We need the link between a holding arm's handle and the drill stage. It should let the stage tilt 45° either way and then be clamped with a key.

Zero is the handle's end face, 38 mm across. From it stands a spigot of 27.95 mm, 8 mm long, with dimples for M4 set screws at 4 mm, on two sides a quarter turn apart. A key, 7.9 mm wide, also stands 4 mm past the face; it lies opposite one of the dimples, from 13.5 to 22 mm off the axis.

The stage ends in a tongue 13.96 mm thick, rounded to 9.5 mm radius about a hole for an M6 × 30 bolt. Its base, 22 mm wide along the bolt and 40 long, starts 11 mm from the bolt's axis. You choose where the bolt sits. Drill thrust is 100 N, 80 mm from the bolt. The outside is wiped with disinfectant. Ten a year.

The tilt joint must hold 100 N × 0.08 m = 8 N m by friction alone. A slotted fork squeezes the tongue on both faces. At a friction of 0.15 and 6.5 mm mean radius that takes 4.1 kN, which an M6 bolt gives.

The blank is turned from 6061 to the handle's 38 mm, with a 28 mm socket 8.5 mm deep for the spigot. A notch takes the key, so the stage can't twist, and two M4 holes meet the dimples.

The bolt sits at 22 mm: 8.5 of socket, a 3 mm web, 1 mm of clearance and the tongue's 9.5. The slot is 14 mm wide. One ear has a sunk seat for the bolt's head, the other its thread.

The ears are bevelled on both sides. Square ones would meet the tongue's base long before 45°; these let it just reach that and then act as the stop.

The part in build123d (millimetres):

```python
"""Coupling."""

from build123d import *

ARM_D = 42
HANDLE_W = 27
HANDLE_FLANGE = (78, 82)
HANDLE_END_D = 38
HANDLE_SPIGOT = (28, 8)
KEY_W = 8
KEY_Z = (71, 86)
COUPLING_L, COUPLING_PIN, COUPLING_SLOT, COUPLING_FLOOR, COUPLING_SET_AT = 29.5, 22, 14, 11.5, 4
TILT_BOLT, TILT_HOLE, TILT_SEAT = 6, 6.3, (10.5, 6.5)
COUPLING_EARS = [(-20, 0), (20, 0), (20, COUPLING_PIN - 4), (5, COUPLING_L), (-5, COUPLING_L), (-20, COUPLING_PIN - 4)]
HIGH = (Align.CENTER, Align.CENTER, Align.MAX)
CUT = Mode.SUBTRACT
COUPLING_OUTSIDE = [(HANDLE_END_D - 1, 0), (HANDLE_END_D, 0.5), (HANDLE_END_D, COUPLING_L)]
COUPLING_INSIDE = [(HANDLE_SPIGOT[0] + 1, 0), (HANDLE_SPIGOT[0], 0.5), (HANDLE_SPIGOT[0], HANDLE_SPIGOT[1] + 0.5), (0, HANDLE_SPIGOT[1] + 0.5), (0, COUPLING_L)]


def block(x, y, z, mode=Mode.ADD):
    """A box between two values on each axis."""
    with Locations((min(x), min(y), min(z))):
        Box(abs(x[1] - x[0]), abs(y[1] - y[0]), abs(z[1] - z[0]), align=Align.MIN, mode=mode)


def both(width):
    return -width / 2, width / 2


def facing(way, *points):
    """Places on a face that looks along way."""
    return Locations(*[Plane(p, z_dir=way).location for p in points])


def drill(d, depth, pointed=False):
    Cylinder(d / 2, depth, align=HIGH, mode=CUT)
    if pointed:
        with Locations((0, 0, -depth)):
            Cone(0, d / 2, 0.3 * d, align=HIGH, mode=CUT)


def section(outside, inside=None):
    """Half the section of a turned piece, on the XZ plane."""
    inside = inside or [(0, outside[0][1]), (0, outside[-1][1])]
    ring = list(outside) + list(reversed(inside)) + [outside[0]]
    with BuildSketch(Plane.XZ) as half:
        with BuildLine():
            for a, b in zip(ring, ring[1:]):
                if len(b) > 2:
                    RadiusArc((a[0] / 2, a[1]), (b[0] / 2, b[1]), -b[2])
                elif a[:2] != b:
                    Line((a[0] / 2, a[1]), (b[0] / 2, b[1]))
        make_face()
    return half.sketch


r = HANDLE_END_D / 2
with BuildPart() as coupling:
    revolve(section(COUPLING_OUTSIDE, COUPLING_INSIDE), Axis.Z)
    block(both(ARM_D), both(COUPLING_SLOT), (COUPLING_FLOOR, COUPLING_L), CUT)
    with BuildSketch(Plane.XZ):  # the ears are bevelled, so that the stage can tilt
        Polygon(*COUPLING_EARS, align=None)
    extrude(amount=r + 1, both=True, mode=Mode.INTERSECT)
    with BuildSketch(Plane.YZ.offset(-HANDLE_W / 2)):
        RectangleRounded(KEY_W, 2 * (KEY_Z[1] - HANDLE_FLANGE[1] + 2.6), 2.5)
    extrude(amount=-r, mode=CUT)
    with facing((0, -1, 0), (0, -r, COUPLING_PIN)):
        drill(TILT_BOLT, 2 * r)
        drill(TILT_HOLE, r)
        drill(*TILT_SEAT)
    for way in ((1, 0, 0), (0, 1, 0)):
        with facing(way, Vector(way) * r + (0, 0, COUPLING_SET_AT)):
            drill(4, 6)

result = coupling.part
```
